To free a 6 mm tube (±0.1) from its push-in fitting, the user presses a button round the tube with a fingertip. Depths are from the top of the steel ring in the socket's mouth.
- Ring: 7.8 mm bore down to 1.8, then 8.5 down to 3.4.
- Below it are six spring teeth, 1.3 wide, sloping inward and down at 55°. With no tube in, their upper faces are 3.9 deep at 6.7 diameter.
- A push of 0.6 must spread the teeth; 4 to 6 N is expected.
- Released, the button must not hold the teeth open, and it must not fall out.
- It goes in from outside, last of all, without tools.
- The fitting is 11.8 mm across.
- 100,000 a year.

It has to snap in, slide and spring, which suits moulded acetal. Two side slides shape the neck.

The sleeve is 7.6 outside and 6.2 inside, so it has 0.2 of play in the ring and passes the largest tube. An 11.2 flange, 1.5 thick, stands 0.6 above the ring, and that gap is the stroke.

Hooks of 8.3 mm catch under the ring's 7.8 bore. To get in they must close by 0.5, so a 1.1 slit on each side splits the sleeve up to the flange, widened above the hooks to a 3 mm window. The hooks lie 0.4 below their catch, so the teeth can lift the button clear and are never held open.

The nose narrows to 6.7 and meets the teeth with its edge only. The slits are narrower than a tooth, so every tooth is pushed.

CAD program (build123d, mm):

```python
"""Button. +z points out of the socket; the top of the steel ring (the guide), from which the brief's depths run, is at z = 14.3. The gripper is the six spring teeth."""

import math
from build123d import *

EDGE = 0.15  # chamfer at the top of the bore
TUBE_BORE = 6.2
SOCKET_TOP = 14.1
GRIPPER_AT = 10.6
GRIPPER_T = 0.18
GRIPPER_ROOT_D = 8.2
TOOTH_ANGLE = 55
TOOTH_R = 0.75
GUIDE_TOP = SOCKET_TOP + 0.2
BUTTON_D, BUTTON_T, BUTTON_TRAVEL, BUTTON_EDGE = 11.2, 1.5, 0.6, 0.4
BUTTON_AT = GUIDE_TOP + BUTTON_TRAVEL
BUTTON_TOP = BUTTON_AT + BUTTON_T
WINDOW_W = 3  # two windows under the flange
SLEEVE_D = 7.6
HOOK_D, HOOK_AT, HOOK_LAND, SLIT_W = 8.3, 12.1, 0.3, 1.1  # a slit under each window lets the hooks spring into the guide
NOSE_D, NOSE_ROOT_D, NOSE_LENGTH = 6.7, 7, 0.5  # only its edge meets the teeth, which stay under 68 degrees and so push it back


def tan(degrees):
    return math.tan(math.radians(degrees))


def revolved(*section, mode=Mode.ADD):
    """Turns a half section, given as (diameter, z), about Z."""
    with BuildSketch(Plane.XZ) as half:
        Polygon(*[(d / 2, z) for d, z in section], align=None)
    revolve(half.sketch, Axis.Z, mode=mode)


def turned(*contour, mode=Mode.ADD):
    """All that lies between a contour and the axis."""
    revolved((0, contour[0][1]), *contour, (0, contour[-1][1]), mode=mode)


TOOTH_SIN, TOOTH_COS = math.sin(math.radians(TOOTH_ANGLE)), math.cos(math.radians(TOOTH_ANGLE))
TOOTH_KNEE = (GRIPPER_ROOT_D / 2 - (TOOTH_R + GRIPPER_T) * TOOTH_SIN, (TOOTH_R + GRIPPER_T) * TOOTH_COS - TOOTH_R)  # where the upper face leaves the bend
NOSE_AT = GRIPPER_AT + TOOTH_KNEE[1] - (TOOTH_KNEE[0] - NOSE_D / 2) * tan(TOOTH_ANGLE)  # the nose lies on the gripper's teeth

with BuildPart() as button:
    turned((NOSE_D, NOSE_AT), (NOSE_ROOT_D, NOSE_AT + NOSE_LENGTH), (HOOK_D, HOOK_AT - HOOK_LAND), (HOOK_D, HOOK_AT), (SLEEVE_D, HOOK_AT), (SLEEVE_D, BUTTON_AT),
           (BUTTON_D, BUTTON_AT), (BUTTON_D, BUTTON_TOP))
    fillet(button.edges().group_by(Axis.Z)[-1], BUTTON_EDGE)
    turned((TUBE_BORE, NOSE_AT), (TUBE_BORE, BUTTON_TOP - EDGE), (TUBE_BORE + 2 * EDGE, BUTTON_TOP), mode=Mode.SUBTRACT)
    with Locations((0, 0, BUTTON_AT)):
        for width, foot in ((WINDOW_W, HOOK_AT), (SLIT_W, NOSE_AT)):
            Box(BUTTON_D, width, BUTTON_AT - foot, align=(Align.CENTER, Align.CENTER, Align.MAX), mode=Mode.SUBTRACT)

result = button.part
```
